- Supports the rear ends of six output pins in a cycloidal gear, and turns with the output at 100 rpm.
- Datum z = 0: the plane where three tie posts, 3 mm across, bear on it. Gear discs run just ahead; everything here lies behind (minus).
- Six hardened pins, 3 m6, on a 20 circle at 16.4°, 96.4°, 136.4°, 216.4°, 256.4° and 336.4°. Their rear ends are at z -5. At 12 N m peak a pin pushes here with about 300 N.
- Three M1.6 screws through the posts, same circle, at 56.4°, 176.4° and 296.4°, fitted from behind.
- Outside: ball bearing 25 × 32 × 4, z -4.3 to -0.3.
- Inside: ball bearing 8 × 14 × 4, same z, outer ring held. A 10 mm rotor boss reaches z -4.5 behind it.
- The motor winding begins at z -6.2; no screw head may stand out toward it.
- Warm grease. 1,000 a year.

Two bearings sit on this disc, one outside and one inside, and both must keep their fits when the motor warms it. Steel grows with the bearing rings, so it is pre-hardened 42CrMo4, turned, then blackened. The inner seat and the pin holes are bored in one set-up, because the pins locate the carrier.

It is 5 thick, the full reach of the pins. A pin's push of 300 N spreads over 3 × 5 mm, or 20 MPa.

The outside is 25 h6. The inner seat is 13.99, a light grip on the 14 mm bearing, and ends on a shoulder with a 12.2 bore, which clears the rotor boss by 1.1. The pin holes leave 1 mm to the outside and 1.5 to the inner seat.

Countersinks on the gear side lead the pins in. The screw heads sink into 3.2 counterbores, 2.2 deep, with 2.8 mm of steel under them.

CAD program (CadQuery, mm):

```python
"""Rear carrier. Located by the output pins, and screwed to the flange through three tie posts; steel, so that both bearings keep their fits when warm.

z = 0 is the rear face here, so the brief's datum lies at z = 5. Figures named ..._AT are measured from the actuator's rear end."""

import math
import cadquery as cq

EDGE = 0.2                                   # broken edges and seams
LEAD = 0.3                                   # lead-in of seats and spigots
GRIP = 0.01                                  # of a seat on a small bearing that nothing clamps
M1_6_CLEAR = 1.8
CARRIER_BEARING = (25, 32, 4, 27.2, 30.2)    # 6705-2RS
MIDDLE_BEARING = (8, 14, 4, 9.4, 12.2)       # MR148-2RS
RATIO = 25                                   # lobes on a disc; the ring has one pin more
GEARS_AT = 47.8                              # the rear carrier's face
END_PLAY = 0.1
HOLE_N, PIN_PCD = 9, 20                      # holes in a disc: every third passes a tie post, the others take an output pin
PIN_D = 3
CARRIER_SINK_D = 3.2
CARRIER_SINK = 2.2
SHIM_T = 0.3
CARRIER_T = 5
HOLE_ANGLE = -90 / RATIO                     # the holes' line of symmetry lies a quarter of a lobe from a root
REAR_DISC_AT = GEARS_AT + END_PLAY
CARRIER_AT = GEARS_AT - CARRIER_T
MIDDLE_BEARING_AT = REAR_DISC_AT - SHIM_T - END_PLAY - MIDDLE_BEARING[2]


def polar(r, angle):
    return r * math.cos(math.radians(angle)), r * math.sin(math.radians(angle))


def circle_of(pcd, count, first=0):
    return [polar(pcd / 2, first + 360 * k / count) for k in range(count)]


def from_behind(z):
    """The work plane of a face that looks to the rear; x stays, so y is mirrored."""
    return cq.Plane(origin=(0, 0, z), xDir=(1, 0, 0), normal=(0, 0, -1))


def mirrored(points):
    """The same places on a plane that is seen from behind."""
    return [(x, -y) for x, y in points]


DISC_HOLES = circle_of(PIN_PCD, HOLE_N, HOLE_ANGLE + 180)
TIE_POSTS = DISC_HOLES[::3]
PINS = [place for place in DISC_HOLES if place not in TIE_POSTS]
MIDDLE_SEAT_D, MIDDLE_SEAT_Z = MIDDLE_BEARING[1] - GRIP, MIDDLE_BEARING_AT - CARRIER_AT

carrier = (
    cq.Workplane("XY")
    .circle(CARRIER_BEARING[0] / 2)
    .extrude(CARRIER_T)
    .faces("<Z").edges().chamfer(LEAD)
    .faces(">Z").edges().chamfer(EDGE)
    .faces(">Z").workplane()
    .cboreHole(MIDDLE_BEARING[4], MIDDLE_SEAT_D, CARRIER_T - MIDDLE_SEAT_Z)
    .faces(">Z").edges(cq.selectors.RadiusNthSelector(0)).chamfer(LEAD)
)
carrier = (
    carrier.faces(">Z").workplane(origin=(0, 0, CARRIER_T))
    .pushPoints(PINS)
    .cskHole(PIN_D, PIN_D + 2 * LEAD, 90)
)
carrier = (
    carrier.copyWorkplane(cq.Workplane(from_behind(0)))
    .pushPoints(mirrored(TIE_POSTS))
    .cboreHole(M1_6_CLEAR, CARRIER_SINK_D, CARRIER_SINK)
)

result = carrier
```
